- Shields the operator from the front of an engraving spindle and stops chips, while the spindle stays in view.
- It rides on the spindle's slide, 25.4 mm up and down.
- Datum: spindle axis; y backward; z up from the nose's tip.
- Slide's flanks: x ±32.5, with M3 holes at y 7, z 50.5 and 71.
- Clear of: a clamp block that reaches y −16.5 over x ±12.5, then slants back at 45° to x ±22.5; a belt that passes y −16 at about z 101.
- A carriage cover begins at y 12.5 and doesn't move with the slide.
- Below z 26 is a ring that fingers must turn to set the depth.
- Taken off now and then for the belt. 400 a year.

The operator has to see through it and chips hit it, so I choose polycarbonate, tinted, 2 mm thick. It is one strip, cut flat and bent warm along four lines; no mould is needed.

The bends follow the clamp block: a front face, two slanting faces at 45° and two sides that lie on the slide's flanks. The outside of the front is at y −23, so its inside clears the block by 4.5 mm and the belt by 5. Inside radii of 3 keep the bends from crazing.

The sides end at y 12, half a millimetre short of the fixed carriage cover, past which the guard slides.

It starts at z 28, 2 mm above the depth ring, which stays free for the fingers, and is 103 high. Two M3 screws a side hold it in 3.4 mm holes, and it comes off forward. The belt sets the height: the spindle cuts with the slide down, and a finger from the front could then be drawn in between belt and pulley if the guard sank below them. The belt is 4 mm thick and stays at its height, so to hide its top at z 103 all the way down, the guard must reach z 103 + 25.4 = 128.4. Its top is at z 131, 2.6 above that; a guard 73.5 high would end at 101.5, 26.9 too low. The belt still lies open from above, so a label there must say that the spindle is to be stopped first.

CAD program (CadQuery, mm):

```python
"""Guard. Its lower edge is z = 0, which is 28 above the nose's tip; x and y are from the spindle's axis."""

import math

import cadquery as cq

CLEAR = {2: 2.4, 2.5: 2.7, 3: 3.4, 4: 4.5, 5: 5.5}
Z_OVERRUN = 1
TOP_Z = 89
SLIDE_HALF = 32.5
SLIDE_H = 48
SLIDE_TOP = TOP_Z - Z_OVERRUN
SLIDE_Z = SLIDE_TOP - SLIDE_H
GUARD_T, GUARD_FRONT, GUARD_FACE, GUARD_REAR, GUARD_Z, GUARD_H = 2, 23, 15.5, 12, 28, 103  # the height hides the belt even with the slide down
GUARD_R = 3
GUARD_SCREWS = [(7, SLIDE_Z + 10.5), (7, SLIDE_Z + 31)]

side, front = SLIDE_HALF + GUARD_T / 2, GUARD_T / 2 - GUARD_FRONT


def block(out):
    """Solid bounded by the sheet's middle line moved outward by out, with its bends rounded."""
    shift = out * math.tan(math.radians(22.5))  # the bends are 45 degrees
    half = [
        (GUARD_FACE + shift, front - out),
        (side + out, front + side - GUARD_FACE - shift),
        (side + out, GUARD_REAR),
    ]
    return (
        cq.Workplane("XY")
        .polyline([(-x, y) for x, y in reversed(half)] + half)
        .close()
        .extrude(GUARD_H)
        .edges("|Z and (not >Y)")
        .fillet(GUARD_R + GUARD_T / 2 + out)
    )


guard = block(GUARD_T / 2).cut(block(-GUARD_T / 2))

screws = (
    cq.Workplane("YZ")
    .pushPoints([(y, z - GUARD_Z) for y, z in GUARD_SCREWS])
    .circle(CLEAR[3] / 2)
    .extrude(SLIDE_HALF + 2 * GUARD_T, both=True)
)

result = guard.cut(screws)
```
